On a container carrier, steel guides that centre the box stand on a deck sheet only 5 mm thick, and this part backs that sheet where two M20 bolts come up from below into the guide's threaded foot. The bolts stand 145 mm apart on a line 57.5 mm from the face that carries the part: the side of an upright rib, or in some places the edge of a girder flange 20 mm thick whose top is level with the sheet's underside. When a laden box leans on the guide one bolt pulls upward with up to 23 kN; the deck's skirt stands 122 mm from the middle between the bolts, the air is salty, and 1,200 are needed a year.

The part is a short cantilever: it is held along one edge and loaded at a bolt 57.5 mm away. I cut it from 20 mm S355 plate and weld it to the rib or flange. At 20 mm it also butts level against the girder flange, so one piece serves both places.

One bolt's 23 kN gives 1.32 kN·m at the weld. Spread over half the pad's width, 110 mm, that is about 180 MPa.

The plate is 220 mm wide, which leaves 37.5 mm from each bolt to the side edge, and stays 12 mm inside the room. It is 110 mm deep, so the bolt heads bear on solid plate all round. The two free corners have a 20 mm radius. The holes are 22 mm, clearance for M20, because the thread is in the guide's foot. The laser cuts outline and holes in one pass, and the piece is painted with its weldment.

The part in CadQuery (millimetres):

```python
"""Guide pad."""

import cadquery as cq

GUIDE_BOLT_PITCH = 145
GUIDE_BOLT_IN = 77.5
GUIDE_PAD = (220, 110)
FLANGE_T = 20
WING_RIB_T = 20
CLEAR = {3: 3.4, 4: 4.5, 6: 6.6, 8: 9, 10: 11, 12: 13.5, 16: 17.5, 20: 22, 22: 23, 24: 26}  # clearance holes


width, length = GUIDE_PAD
bolt_y = GUIDE_BOLT_IN - WING_RIB_T
pad = (
    cq.Workplane("XY")
    .center(0, length / 2)
    .rect(width, length)
    .extrude(-FLANGE_T)
    .edges("|Z and >Y")
    .fillet(20)
    .faces(">Z")
    .workplane(origin=(0, 0, 0))
    .pushPoints([(GUIDE_BOLT_PITCH / 2, bolt_y), (-GUIDE_BOLT_PITCH / 2, bolt_y)])
    .hole(CLEAR[20])
)

result = pad
```
